Air at up to 8 bar drives this piston 14.44 mm each way in a 95 mm hard-anodised bore, and it moves the gripper's jaws through a steel stem. With the piston down and heights taken from the cylinder's lower end, it rests on a floor at -1.5 in a 46 mm dish, clears a cover face at 4.2 and leaves open an air slot in the bore wall from 4 to 6; with the piston up, a 34 mm boss must stop it at 23.5, below a roof at 29. The stem is 23.93 mm with a shoulder at height 6 and a 12.2 mm collar down to 4.95, sealed by a 12 x 1.5 mm O-ring and held by an M8 countersunk screw from below; 1,000 pistons are needed a year.

Every surface is round about one axis, so the piston is turned from 6061-T6 bar and hard anodised. Rim, seal groove and stem seat are cut in one chucking, which keeps them concentric.

The rim is 94.8 mm across and carries a 2.62 mm X-ring in a 3.2 mm groove. A 2.5 mm chamfer below it keeps the air slot open when the piston is down.

A 36 mm recess takes the boss. Its floor at 9.06 meets the boss after 14.44 mm, while the top stays 0.36 mm below the roof. The stem's seat, 7.5 mm thick outside the screw's countersink and thinner within it, carries the whole closing pull, so its fatigue strength is to be tested at 8 bar.

The 40 mm hub ends the down stroke. The stem sits in a 24 mm bore, and a 1.15 mm deep step below its shoulder closes the O-ring's gland around the collar.

The part in CadQuery (millimetres):

```python
"""Piston."""

import cadquery as cq
from math import radians, tan

STROKE = 13  # of each jaw
EDGE = 0.3  # broken edges
LEAD = 0.5  # lead-in chamfers
BORE_D = 95
BOSS_Z = 23.5
STEM_D = 24
GLAND_DEPTH = 2.2
GLAND_W = 3.2
RING_DEPTH = 1.15
RING_W = 2
STEM_RING = 12
RING_GRIP = 0.2  # the small O-rings sit so much tight on their diameter, and stay put either way up
SUNK = 0.2  # countersunk heads lie under the face
WEDGE_ANGLE = 42  # from upright; it doesn't lock itself, so the air holds the grip
STEM_Z = 6
STEM_TAP = (8, 21, 24)
COLLAR_D = STEM_RING + RING_GRIP
PISTON_PLAY, PISTON_Z, PISTON_TOP_Z, PISTON_SEAL_Z = 0.2, 5, 14.2, 10.8
PISTON_RELIEF = 2.5  # chamfer that keeps the air slot in the bore wall open
HUB_D, HUB_Z, PISTON_HOLE_D, PISTON_RECESS_D = 40, -1.5, 8.5, 36
STEM_GLAND_D = COLLAR_D + 2 * RING_W
LIFT = round(STROKE / tan(radians(WEDGE_ANGLE)), 2)
PISTON_RECESS_Z = BOSS_Z - LIFT


def sink_d(m):
    """Mouth of the countersink for an ISO 10642 head."""
    return 2.24 * m + 2 * SUNK


def turned(profile):
    """A solid of revolution about Z from (radius, height) corners."""
    return cq.Workplane("XZ").polyline(profile).close().revolve(360, (0, 0, 0), (0, 1, 0))


def groove(r, floor_r, z, width):
    """Corners of a seal groove in a turned profile, going up."""
    return [(r, z - width / 2), (floor_r, z - width / 2), (floor_r, z + width / 2), (r, z + width / 2)]


def piston_outside():
    """From the hub's face round the rim to the top, without the seal's groove."""
    r = (BORE_D - PISTON_PLAY) / 2
    return [(HUB_D / 2, HUB_Z), (HUB_D / 2 + PISTON_Z / 2, PISTON_Z), (r - PISTON_RELIEF, PISTON_Z), (r, PISTON_Z + PISTON_RELIEF),
            (r, PISTON_TOP_Z - LEAD), (r - LEAD, PISTON_TOP_Z)]


def piston_inside():
    """From the top down through the recess for the roof's boss to the stem's seat and its O-ring's gland."""
    r = PISTON_RECESS_D / 2
    return [(r + LEAD, PISTON_TOP_Z), (r, PISTON_TOP_Z - LEAD), (r, PISTON_RECESS_Z), (STEM_D / 2 + EDGE, PISTON_RECESS_Z),
            (STEM_D / 2, PISTON_RECESS_Z - EDGE), (STEM_D / 2, STEM_Z), (STEM_GLAND_D / 2, STEM_Z),
            (STEM_GLAND_D / 2, STEM_Z - RING_DEPTH), (PISTON_HOLE_D / 2, STEM_Z - RING_DEPTH)]


outside, sink = piston_outside(), sink_d(STEM_TAP[0]) / 2
seal = groove((BORE_D - PISTON_PLAY) / 2, BORE_D / 2 - GLAND_DEPTH, PISTON_SEAL_Z, GLAND_W)

result = turned([(sink, HUB_Z), *outside[:4], *seal, *outside[4:], *piston_inside(), (PISTON_HOLE_D / 2, HUB_Z + sink - PISTON_HOLE_D / 2)])
```
